The wrist body of a small robot tilts in a fork and houses the motor that spins the tool. All sizes run from the wrist centre: x to the tool, y along the tilt axis.

The fork's faces stand at y = ±30 and are round, 70 in diameter about the tilt axis. All round them its slot is 74 wide. It ends at x = -73, with corners of 34 mm radius seen from above. At the top of the +y face's rim, at x = 0, a groove 3.2 wide takes one end of a 3 mm zero pin. On +y the tilt gear's output meets us at y = 25.5, with a 14 mm spigot, six M3 threads on 23 and a 3 mm dowel on the same circle. Round the output the gear's fixed neck, 47.6 in diameter, reaches in to y = 26. On -y a 37 × 4 bearing with a 30 bore carries the other side. It runs on a hollow stub of the fork, and the motor's two 4 mm leads leave through the stub's 25 bore.

The motor is 40 square and 87 long, with its face at x = 35.5. It hangs on a round flange of 70 diameter, which seats at x = 39 with a 54 spigot and eight M3 screws on 63.

Peak torques are 23 N m in tilt and 18 N m in spin. The tool load is 4 kg. Make 300 a year, for oily air.

The motor has to go in from the tool end, so the body is a deep box with one open end. A sand casting in A356 with a core forms it, and the seats are milled.

The hollow is 43 square, 1.5 mm clear of the motor on each side. A channel 4 mm deep beside it takes the leads. The tail ends at x = -59 and stays clear of the slot as it tilts. The side faces at y = ±29.5 leave 0.5 mm to the fork.

The gear's screws are put in from inside the hollow, through a 4 mm wall. The motor then lies right over them, so their heads are countersunk. At peak torque each carries 23 / (6 × 0.0115) = 333 N across it, and the dowel shares this.

The round nose is machined outside as well as inside. Its M3 threads have only 2 mm of metal beyond them, which a cast surface couldn't assure.

The part in build123d (millimetres):

```python
"""Wrist body."""

import math
from collections import namedtuple
from functools import cache
from build123d import *

DRAFT = math.tan(math.radians(1.2))
STOCK = 2  # on machined faces. The castings are drawn with sharp inside corners, which the pattern maker fillets to R3
WALL = 4.5
LEAD_IN = 0.5
THREAD = {3: 0.5, 4: 0.7, 5: 0.8, 6: 1, 8: 1.25, 10: 1.5, 12: 1}  # pitches; M12 is a fine thread
TAP_DRILL = {3: 2.5, 4: 3.3, 5: 4.2, 6: 5, 8: 6.8, 10: 8.5, 12: 11}
CLEAR = {3: 3.4, 4: 4.5, 5: 5.5}
NOTCH_RUN = 8  # how far a notch runs out; this part has none
MARK, MARK_RUN = 3.2, 4  # each axis has a zero mark on both sides of its seam; a pin of 3 lies in the two when they are in line
HUB_DOWEL = 3
Motor = namedtuple("Motor", "frame length flange pilot pcd shaft shaft_length brake encoder")
MOTOR_50 = Motor(40, 87, 5, 30, 46, 8, 16, 26, 17)
Bearing = namedtuple("Bearing", "bore d width")
B684, B698, B6800, B6903, B6805, B6807, B6810, B6706 = (Bearing(*b) for b in ((4, 9, 4), (8, 19, 6), (10, 19, 5), (17, 30, 7), (25, 37, 7), (35, 47, 7), (50, 65, 7), (30, 37, 4)))
GRIP, PLAY = 0.02, 0.03  # on the diameter of a press fit, and on that of the dowel's sliding hole
LEAD_D = 4
NOSE_R = 36
J5_NECK = 47.6
J5_SPIGOT = 14
J5_HUB_PCD = 23
J5_FACE = 25.5
WRIST_R, WRIST_Y, WRIST_NECK, NECK_END, WRIST_TAIL = 35, 29.5, 30, 25, (-59, 29, 25.5)
NOSE = (28, 39, 45, 53.5, 60, 68)  # machined nose begins; motor flange; reducer; nose ring; its face; its crown
NOSE_PCD = 63
NOSE_SPIGOT = 54
NOSE_LONG = [a + b for a in (90, 270) for b in (-36, -18, 18, 36)]
J6_MOTOR_X = 35.5
LEAD_CHANNEL = 12
X = Vector(1, 0, 0)
Y = Vector(0, 1, 0)


def facing(at, way):
    """A plane that looks along way; its x is the piece's x where it can be."""
    return Plane(at, x_dir=Y if abs(Vector(way).X) > 0.5 else X, z_dir=way)


def polar(r, angle):
    return r * math.cos(math.radians(angle)), r * math.sin(math.radians(angle))


def evenly(count, first=0):
    return [first + k * 360 / count for k in range(count)]


def circle_of(at, way, pcd, angles):
    return [facing(at, way).from_local_coords(polar(pcd / 2, a)) for a in angles]


def taut(circles, y=0, grow=0):
    """The outline round circles, anticlockwise, across the arm at y."""
    circles = [(x, z, r + grow) for x, z, r in circles]
    after = circles[1:] + circles[:1]
    normals = [math.atan2(b[1] - a[1], b[0] - a[0]) - math.acos((a[2] - b[2]) / math.dist(a[:2], b[:2])) for a, b in zip(circles, after)]
    point = lambda c, a: Vector(c[0] + c[2] * math.cos(a), y, c[1] + c[2] * math.sin(a))
    edges = []
    for k, (this, that) in enumerate(zip(circles, after)):
        come, go = normals[k - 1], normals[k]
        sweep = (go - come) % math.tau if this[2] > 0 else -((come - go) % math.tau)
        edges += [Edge.make_three_point_arc(point(this, come), point(this, come + sweep / 2), point(this, go)), Edge.make_line(point(this, go), point(that, go))]
    return Wire(edges)


def oblong(x0, x1, z0, z1, r=5):
    return [(x0 + r, z0 + r, r), (x1 - r, z0 + r, r), (x1 - r, z1 - r, r), (x0 + r, z1 - r, r)]


def drafted(circles, y0, y1, true_at=0, grow=0, slope=DRAFT):
    """An outline drawn across the arm from y0 to y1. It has its size at true_at, and narrows away from the parting in the middle."""
    levels = [y0, 0, y1] if y0 * y1 < 0 else [y0, y1]
    return Solid.make_loft([taut(circles, y, grow - (abs(y) - abs(true_at)) * slope) for y in levels], ruled=True)


def rod(at, way, d, length):
    return Solid.make_cylinder(d / 2, length, facing(at, way))


def turned(profile, plane=Plane.XY):
    """A profile of (radius, height), revolved about the plane's z."""
    return Solid.revolve(Face(Wire.make_polygon([(r, 0, z) for r, z in profile])), 360, Axis.Z).moved(plane.location)


def join(*solids):
    add(list(solids))


def take(*solids):
    add(list(solids), mode=Mode.SUBTRACT)


def keep(solid):
    add(solid, mode=Mode.INTERSECT)


Cut = namedtuple("Cut", "kind way points d depth over more", defaults=(0, 0, 0, None))


def faced(at, way, islands=()):
    """All above a plane goes, but for islands: (centre, width, height, corner radius)."""
    return Cut("face", Vector(way), [Vector(at)], over=STOCK, more=islands)


def bored(at, way, d, depth, fit=True):
    """A seat with its lead-in, or a plain bore."""
    return Cut("seat" if fit else "bore", Vector(way), [Vector(at)], d, depth)


def sunk(points, way, d, over=STOCK, island=None):
    """Counterbores and spot faces, given by their floors; island is the diameter of a boss that stays in the middle."""
    return Cut("bore", Vector(way), [Vector(p) for p in points], d, 0, over, island)


def drilled(points, way, d, depth):
    return Cut("drill", Vector(way), [Vector(p) for p in points], d, depth)


def countersunk(points, way, d):
    return Cut("countersink", Vector(way), [Vector(p) for p in points], d)


def tapped(points, way, size, depth, through=False):
    return Cut("tap", Vector(way), [Vector(p) for p in points], size, depth, more=through)


def reamed(points, way, d, depth):
    return Cut("ream", Vector(way), [Vector(p) for p in points], d, depth)


def drill_depth(cut):
    """How deep the drill's full diameter goes."""
    if cut.kind == "tap":
        return cut.depth + (2 * THREAD[cut.d] + 0.5 if cut.more else 2 * THREAD[cut.d])
    return cut.depth + (0.8 if cut.kind == "ream" else 0.5)


def drill_size(cut):
    return {"tap": TAP_DRILL.get(cut.d), "ream": round(cut.d - 0.2, 1) if cut.d < 13 else cut.d - 0.25, "drill": cut.d}[cut.kind]


def slab(plane, w, h, r, height):
    with BuildSketch(plane) as shape:
        Circle(r) if 2 * r >= w == h else SlotOverall(w, h) if 2 * r >= h else RectangleRounded(w, h, r)
    return Solid.extrude(shape.sketch.face(), plane.z_dir * height)


def removed(cut, at):
    """The metal that a feature takes at one of its points."""
    plane, r = facing(at, cut.way), cut.d / 2
    if cut.kind == "face":
        everything = slab(plane, 900, 900, 1, 60)
        return everything.cut(*[slab(facing(Vector(c), cut.way), w, h, radius, 60) for c, w, h, radius in cut.more]) if cut.more else everything
    if cut.kind == "pocket":
        return slab(plane, *cut.more, cut.over + 1)
    if cut.kind == "notch":
        out = cut.more[cut.points.index(at)]
        return slab(Plane(at + out * NOTCH_RUN / 2, x_dir=out, z_dir=cut.way), cut.d + NOTCH_RUN, cut.d, r, cut.over + 1)
    if cut.kind == "seat":
        return turned([(0, 0), (r + LEAD_IN, 0), (r, -LEAD_IN), (r, -cut.depth), (0, -cut.depth)], plane)
    if cut.kind == "groove":
        radius, first, last = cut.more
        with BuildSketch(plane) as groove_:
            SlotArc(Edge.make_circle(radius, start_angle=0, end_angle=last - first), cut.d, rotation=first)
        return Solid.extrude(groove_.sketch.face(), cut.way * (cut.over + 1))
    if cut.kind == "bore" and cut.more:
        return turned([(cut.more / 2, 0), (r, 0), (r, cut.over + 1), (cut.more / 2, cut.over + 1)], plane)
    if cut.kind in ("bore", "spot"):
        return rod(at - cut.way * cut.depth, cut.way, cut.d, cut.depth + cut.over + (cut.over > 0))
    if cut.kind == "countersink":
        return turned([(0, 0), (r, 0), (0, -r)], plane)
    core, deep = drill_size(cut) / 2, drill_depth(cut)
    tip = [(core, -deep), (0, -deep - core * math.tan(math.radians(31)))]
    if cut.kind == "drill":
        return turned([(0, 0), (r, 0), *tip], plane)
    full = cut.depth + (2 * THREAD[cut.d] if cut.kind == "tap" and cut.more else 0)
    mouth = [(r + 0.3, 0), (r, -0.3)] if cut.kind == "ream" else [(r, 0)]
    return turned([(0, 0), *mouth, (r, -full), (core, -full), *tip], plane)


def machine(cuts):
    for cut in cuts:
        take(*[removed(cut, at) for at in cut.points])


def rounded_sides(circles, y, radius, grow=0):
    """A drafted outline, y to each side, with its edges rounded."""
    with BuildPart() as body:
        join(drafted(circles, -y, y, y, grow))
        fillet([e for e in body.edges() if abs(abs(e.center().Y) - y) < 0.01], radius)
    return body.part


J5_DOWEL = circle_of((0, J5_FACE, 0), Y, J5_HUB_PCD, [30])


@cache
def wrist_skin():
    side, (end, tail_y, tail_z) = WRIST_Y + STOCK - 0.5, WRIST_TAIL
    with BuildPart() as skin:
        join(rounded_sides(oblong(end, 0, -tail_z, tail_z, 10), tail_y, 7))
        join(turned([(0, -side), (WRIST_R, -side), (WRIST_R + side * DRAFT, 0), (WRIST_R, side), (0, side)], facing((0, 0, 0), Y)))
        join(drafted(oblong(-4, NOSE[1], -WRIST_NECK, WRIST_NECK, 2), -side, side, side) & rod((0, 0, 0), X, 2 * WRIST_R - 0.6, NOSE[1] - 1))
        join(turned([(0, NECK_END - 0.7), (WRIST_R - 1, NECK_END), (WRIST_R - 0.5, NOSE[0]), (WRIST_R + STOCK, NOSE[0] + 1), (WRIST_R + STOCK, NOSE[1] + 5), (0, NOSE[1] + 5)], facing((0, 0, 0), X)))  # machined outside, over its threads
        keep(drafted(oblong(-100, NOSE[1] + STOCK - 0.5, -60, 60), -50, 50, WRIST_R))
    return skin.part


@cache
def wrist_void():
    half, end = MOTOR_50.frame / 2 + 1.5, J6_MOTOR_X - MOTOR_50.length - 2.5
    with BuildPart() as void:
        join(slab(facing((end, 0, 0), X), 2 * half, 2 * half, 4, 130), slab(facing((end, -half, 0), X), 2 * LEAD_D, LEAD_CHANNEL, 1.5, 130))
        join(rod((0, half, 0), -Y, 2 * (WRIST_R - WALL), 2 * half), rod((0, 0, 0), -Y, B6706.bore, 50))
    return void.part


WRIST_CUTS = [
    *[sunk([(0, s * WRIST_Y, 0)], s * Y, 2 * NOSE_R + 1, WRIST_R - WRIST_Y) for s in (-1, 1)],
    sunk([(0, WRIST_Y - MARK_RUN, WRIST_R)], Y, MARK, MARK_RUN),
    bored((0, WRIST_Y, 0), Y, J5_NECK + 1, WRIST_Y - J5_FACE, fit=False),
    bored((0, J5_FACE, 0), Y, J5_SPIGOT, 4.5),
    reamed(J5_DOWEL, Y, HUB_DOWEL + PLAY, 4.2),
    bored((0, -WRIST_Y, 0), -Y, B6706.d - GRIP, B6706.width),
    bored((0, B6706.width - WRIST_Y, 0), -Y, B6706.d - 3, 5, fit=False),
    drilled(circle_of((0, J5_FACE, 0), Y, J5_HUB_PCD, evenly(6)), Y, CLEAR[3], 4),
    countersunk(circle_of((0, MOTOR_50.frame / 2 + 1.5, 0), -Y, J5_HUB_PCD, evenly(6)), -Y, 6.9),
    faced((NOSE[1], 0, 0), X),
    sunk([(NOSE[0], 0, 0)], X, 2 * WRIST_R + 24, NOSE[1] - NOSE[0], 2 * WRIST_R),
    bored((NOSE[1], 0, 0), X, NOSE_SPIGOT, NOSE[1] - J6_MOTOR_X + 0.5),
    tapped(circle_of((NOSE[1], 0, 0), X, NOSE_PCD, NOSE_LONG), X, 3, 10),
]

with BuildPart() as wrist:
    join(wrist_skin())
    take(wrist_void())
    machine(WRIST_CUTS)

result = wrist.part
```
